When power fails, this pin drops among the arms of a spinning star wheel and stops a joint's motor. Heights are from the top of its guide, a hardened bush with a 4 mm bore, 8 mm long, chamfered by 0.3 mm.

The star lies from 0.5 to 2.0 mm, and its arms end 2.4 mm from the pin's axis. Dropped, the pin must catch them; lifted by 2.5 mm, it must let them pass. It hangs from a solenoid plunger, 6 mm thick, whose lower face is at 3.0 mm when dropped and has a 3 mm bore, 5.5 mm deep. A coil spring round the plunger, 7.5 mm outside, pushes the pin down from the same height. Two pillars leave a radius of 7 mm free.

The arms strike sideways, from either side, with an estimated 1.5 kN at 3,030 rpm. They must not lift the pin. Dry, warm housing. 9,000 a year.

The same pin must block the arms and clear them, so it has two diameters. The head is 10 mm across and 3 mm high, and overlaps the arms by 2.6 mm. Lifted, it stands 0.5 mm above the star, and only the 3.96 mm stem is left at that level, which the arms pass by 0.4 mm.

The head's edge stays square: a chamfer would let an arm cam it upward. Its underside rests on the guide, so the blow acts only about 1.55 mm above the point where the bush grips. 1,500 × 1.55 / 6.1 mm³ gives some 380 MPa in the stem. That leaves out the corner under the head: were it sharp, the pin could crack there at 50 HRC, in hardening or under a blow. So a 0.2 mm fillet is turned there, and the grinding wheel is dressed to the same radius; the bush's chamfer clears it. The notch still raises the 1,500 × 1.25 / 6.1 = 307 MPa at that level about 2.3 times, to some 700 MPa, roughly half the steel's yield strength. Lifted, about 5 mm of stem remain guided.

I turn it from 420 stainless bar, harden it to 50 HRC and grind it last, which keeps the edge sharp and the fit true. Stainless needs no plating on the ground stem. A 3.02 mm spigot presses into the plunger, and the head's top carries the spring.

CAD program (build123d, mm):

```python
"""Brake pin. z = 0 lies 3.5 mm below the top of its guide."""

from build123d import *

BREAK = 0.3
SLIP = 0.02
TIGHT = 0.01
STAR_AT = 4
STEM_R, CATCH_R, CATCH, CATCH_CLEAR, PIN_SPIGOT, PIN_SPIGOT_R = 2, 5, 3, 0.5, 5, 1.5
GUIDE_LENGTH = 8
HEAD_FILLET = 0.2  # under the head, where the blow bends the stem; the guide's chamfer clears it
GUIDE_TOP = STAR_AT - CATCH_CLEAR
PIN_COLLAR = GUIDE_TOP + CATCH


def corners(profile):
    """The points of a closed profile; a third number chamfers that corner."""
    points = []
    for before, (r, z, *edge), after in zip([profile[-1], *profile], profile, [*profile[1:], profile[0]]):
        if not edge:
            points.append((r, z))
            continue
        for other in (before, after):
            step = Vector(other[0] - r, other[1] - z).normalized() * edge[0]
            points.append((r + step.X, z + step.Y))
    return points


def half_section(profile, rounded=(), radius=0):
    """The sketch of a profile of (radius, z), with a fillet at the rounded points."""
    with BuildSketch(Plane.XZ) as sketch:
        Polygon(*corners(profile), align=None)
        if rounded:
            fillet([sketch.vertices().sort_by_distance((*point, 0))[0] for point in rounded], radius)
    return sketch.sketch


def brake_pin_profile(stock=0):
    """Its head stands among the star's arms, with a square edge that they can't cam up; lifted, only the stem does, which they pass. The spigot goes into the plunger."""
    stem, head, spigot = STEM_R - SLIP + stock, CATCH_R + stock, PIN_SPIGOT_R + TIGHT + stock
    low, high = GUIDE_TOP - GUIDE_LENGTH, PIN_COLLAR + PIN_SPIGOT
    return [(0, low), (stem, low, BREAK + stock), (stem, GUIDE_TOP), (head, GUIDE_TOP), (head, PIN_COLLAR), (spigot, PIN_COLLAR), (spigot, high, BREAK + stock), (0, high)]


profile = brake_pin_profile()

with BuildPart() as part:
    revolve(half_section(profile, [(STEM_R - SLIP, GUIDE_TOP)], HEAD_FILLET), Axis.Z)

result = part.part
```
